On a welding jig, flat parts are pushed against an end stop before they are clamped. Parts vary, so the stop has to be set by hand for each batch.

The jig is a 10 mm steel plate with one M5 thread for this stop, which is the datum. The part lies ahead of it, and its edge may be anywhere from 20 to 40 mm away. Behind, the plate runs on for 52 mm. The nearest clamp body begins 41 mm to one side.

The operator pushes with up to 200 N. The stop must hold its place and be reset with one hex key. Hot spatter lands on it all day. We need 60 a year.

A flat bar with a slot does this with one M5 screw. The slot is 5.5 mm wide and 30 mm long over its ends, which gives 24.5 mm of adjustment. The stop's front edge can then stand from 19 to 43 mm ahead of the thread, a little more than the range asked for.

Friction holds it. An M5 screw at 4 N m clamps with about 4 kN, and at a friction of 0.15 that resists 600 N, three times the push.

The bar is 18 x 54 mm, laser-cut from 5 mm S235. This width leaves 6 mm of steel on each side of the slot, and the screw head bears on 2 mm of each side. Corners have a 3 mm radius for the operator's hands. The steel is blackened, as paint would burn and would creep under the screw.

The model, in OpenSCAD:

```openscad
// Sliding stop.

$fn = 96;

CLEAR_5 = 5.5;
TAB_T = 5;

eps = 0.01;

module plate(x0, x1, y0, y1, t, r = 2) {
    linear_extrude(t)
        offset(r) offset(delta = -r)
            translate([x0, y0]) square([x1 - x0, y1 - y0]);
}

// A slot along x, centred on the origin; length is overall.
module slot(length, width, depth) {
    translate([0, 0, -eps])
        linear_extrude(depth + 2 * eps)
            hull()
                for (side = [-1, 1])
                    translate([side * (length - width) / 2, 0])
                        circle(d = width);
}

difference() {
    plate(-9, 9, -22, 32, TAB_T, 3);
    translate([0, 9, 0]) rotate([0, 0, 90]) slot(30, CLEAR_5, TAB_T);
}
```
